- Holds a rod end in the middle of a fork, on a camera crane's levelling link; one on each side of the rod end's ball.
- The fork's inner faces are 83 mm from its middle. The ball is 25 mm wide, with flat faces of 24.3 mm outside diameter and a 20 mm bore.
- A ground 20 mm pin passes through everything. Its M16 nut is tightened to 100 N m and clamps fork, spacers and ball solid.
- The fork plates are 6061-T6 aluminium in places, steel in others.
- Outdoors at times.
- 16 a year.

The length follows from the gap: 83 − 12.5 = 70.5 mm. What needs thought is the pressure on the ball's narrow face. At 100 N m the nut pulls with about 100 / (0.2 × 0.016) = 31 kN. Between the spacer's chamfered bore and the ball's edge only some 116 mm² touch, so the pressure there is about 270 MPa. Mild steel would yield under that and the nut would lose its grip, so I take C45.

The outside is 26 mm, just over the ball's face, which therefore bears right out to its edge. The spacer's own section then sees 155 MPa. An aluminium fork plate sees about 200 MPa under the chamfered end, which 6061-T6 bears. The bore is 20.5 mm and slips over the pin without touching it.

It is turned, drilled and parted from bar, its parted end is faced to length, and it is zinc-plated.

CAD program (CadQuery, mm):

```python
"""Link spacer."""

import cadquery as cq

FORK_Y = 83
PIN_D = 20
ROD_END_W = 25

d = 26
bore = PIN_D
length = FORK_Y - ROD_END_W / 2

result = (
    cq.Workplane("XY")
    .circle(d / 2)
    .circle((bore + 0.5) / 2)
    .extrude(length)
    .faces("<Z or >Z")
    .edges()
    .chamfer(0.3)
)
```
